A fitter picks a timer's range with a screwdriver and reads it in a small window. Design the piece between driver and switch. All depths are behind the cover's outer face, on the dial's axis.

The cover has a 5.1 hole for it and is 2.7 thick at the window, which is 2.1 square and centred 6.6 from the axis. The coded switch has 16 detents; its face lies at depth 9.0, and its rotor, 3.4 in diameter, has a slot 2.6 x 0.7, 1 deep.

Next to it, 10.5 away, turns another knob of 4.6 diameter. Between the cover and the switch, neighbouring discs leave free only the layer from depth 2.5 to 4.0. The electronics are at mains potential. The cover goes on last and may hold the piece in. We need 100,000 a year.

The fitter's blade must never come near mains, so the dial is a single insulating piece: PA6 V0, injection moulded, parted at the wheel's face.

The knob is 4.6 in diameter in the 5.1 hole and sits 0.4 below the cover's face. A cross recess 1.1 wide and 1.6 deep takes the driver; one arm runs out through the rim as a pointer.

The legends are to be printed on a wheel of 15.8 diameter. At 6.6 from the axis each of the 16 has 2.6 mm of arc, enough for the 2.1 window. The wheel clears the next knob by 10.5 - 7.9 - 2.3 = 0.3. It is 0.7 thick and lies at depth 2.9 to 3.6, inside the free layer, with 0.2 of float under the cover that traps it.

A tapered stem, 3.2 at its root, ends in a blade 0.76 thick. It presses into the 0.7 slot, so there is no backlash between legend and detent.

The model, in CadQuery:

```python
"""Selector dial. z = 0 is the knob's face, 0.4 behind the cover's outer face; the switch lies toward -z."""

import cadquery as cq

DRAFT = 0.5
FRONT = -90
FACE_T = 1.6
RECESS = 1.1
SELECTOR_D = 5.1
DIAL_SUNK, DIAL_FLOAT, STEM_D, BLADE_GRIP, WHEEL_D, WHEEL_T = 0.4, 0.2, 3.2, 0.06, 15.8, 0.7
TIME_L = FACE_T - DIAL_SUNK + DIAL_FLOAT
SELECTOR_L, DIAL_Y = TIME_L + RECESS, FRONT + DIAL_SUNK
BOARD_T = 1.6
BOARD_FRONT = -76.9
PANEL_Y = BOARD_FRONT - BOARD_T
SWITCH_BODY = (7.1, 7.3, 2.5)
SWITCH_SLOT = (2.6, 0.7, 1)


def at_z(z):
    return cq.Workplane("XY", origin=(0, 0, z))


set_back = 0
hole = SELECTOR_D
knob_l = SELECTOR_L
disc_d = WHEEL_D
recess_w = 1.1
recess_depth = 1.6
length = PANEL_Y - SWITCH_BODY[2] - DIAL_Y - set_back
slot = SWITCH_SLOT

d, (slot_l, slot_w, slot_depth) = hole - 0.5, slot

disc = at_z(-knob_l).circle(disc_d / 2).extrude(-WHEEL_T)
stem = at_z(-knob_l).circle(STEM_D / 2).extrude(knob_l - length, taper=1)
blade = (
    at_z(-length)
    .rect(slot_l - 0.25, slot_w + BLADE_GRIP)  # tight in the rotor
    .extrude(0.05 - slot_depth)
    .faces("<Z")
    .edges("|X")
    .chamfer(0.1)
)

# A drafted cross-bar and a pointer that runs out through the rim
bar = at_z(0).rect(d - 1.5, recess_w).extrude(-recess_depth, taper=DRAFT)
pointer = (
    at_z(0)
    .center(0, -0.95 / 2)
    .rect(recess_w, d - 0.55)
    .extrude(-recess_depth, taper=DRAFT)
)

result = (
    at_z(0)
    .circle(d / 2)
    .extrude(-knob_l)
    .union(disc)
    .union(stem)
    .union(blade)
    .cut(bar)
    .cut(pointer)
)
```
